- Presses a doorway gate against a painted jamb and holds it by friction alone, without marking the paint.
- Datum: the underside of the head of an M8 screw that carries it. The hexagon head is 13 mm across flats and 5.3 mm high; the shank runs away from the jamb.
- While clamping, the pad must keep the screw from turning.
- Run in, its back meets the 12 mm end face of a steel nut. In the narrowest doorway there are 21.5 mm between that face and the jamb.
- Load: 220 N of thrust with up to 116 N sideways, so a friction of at least 0.53 is needed.
- The jamb may be only 50 mm deep.
- 120,000 a year.

A friction of 0.53 on paint calls for rubber, and it must not slip on the screw's head either. EPDM is moulded straight over the head: the hexagon locks it against turning, and 4 mm of rubber behind the head keeps it on.

The face is 32 mm across, which fits a 50 mm jamb and spreads 220 N to about 0.4 MPa. In front of the head 7.7 mm of rubber remain, so the steel can't reach the paint. Two ring grooves, 12 and 22 mm in diameter, break up the face.

From its 2.5 mm rim the pad narrows to 23 mm at the back. This cone is also the mould's draft, with the parting line at the rim. The whole pad is 17 mm long and leaves 4.5 mm spare in the narrowest doorway.

CAD program (CadQuery, mm):

```python
"""Pad. Moulded over the spindle's head, on the same origin."""

from math import cos, radians, tan
import cadquery as cq

EDGE_R = 1
THREAD = 8
SPINDLE_L = 80
TIP_CHAMFER = 0.6
HEAD_AF, HEAD_T, HEAD_CHAMFER = 13, 5.3, 0.8
PAD_D, PAD_BACK_D, PAD_L, PAD_RIM = 32, 23, 17, 2.5
PAD_BACK = 4  # rubber behind the spindle's head
TREAD_D, TREAD_R = (12, 22), 0.8  # grooves in the face


def make_spindle():
    """Bought: ISO 4017 M8x80, class 8.8. The head stands on z = 0, the thread points down."""
    head_r = HEAD_AF / 2 + HEAD_CHAMFER / tan(radians(30))
    head = (
        cq.Workplane("XZ")
        .polyline([
            (0, 0),
            (HEAD_AF / 2, 0),
            (head_r, HEAD_CHAMFER),
            (head_r, HEAD_T - HEAD_CHAMFER),
            (HEAD_AF / 2, HEAD_T),
            (0, HEAD_T),
        ])
        .close()
        .revolve(360, (0, 0), (0, 1))
    )
    hexagon = cq.Workplane("XY").polygon(6, HEAD_AF / cos(radians(30))).extrude(HEAD_T)
    thread = (
        cq.Workplane("XY")
        .circle(THREAD / 2)
        .extrude(-SPINDLE_L)
        .edges("<Z")
        .chamfer(TIP_CHAMFER)
    )
    return head.intersect(hexagon).union(thread)


spindle, face = make_spindle(), PAD_L - PAD_BACK
section = (
    cq.Sketch()
    .polygon([
        (0, -PAD_BACK),
        (PAD_BACK_D / 2, -PAD_BACK),
        (PAD_D / 2, face - PAD_RIM),
        (PAD_D / 2, face),
        (0, face),
        (0, -PAD_BACK),
    ])
    .vertices("not <X")
    .fillet(EDGE_R)
    .reset()
    .push([(d / 2, face) for d in TREAD_D])
    .circle(TREAD_R, mode="s")
    .reset()
)
pad = (
    cq.Workplane("XZ")
    .placeSketch(section)
    .revolve(360, (0, 0), (0, 1))
    .cut(spindle)
)

result = pad
```
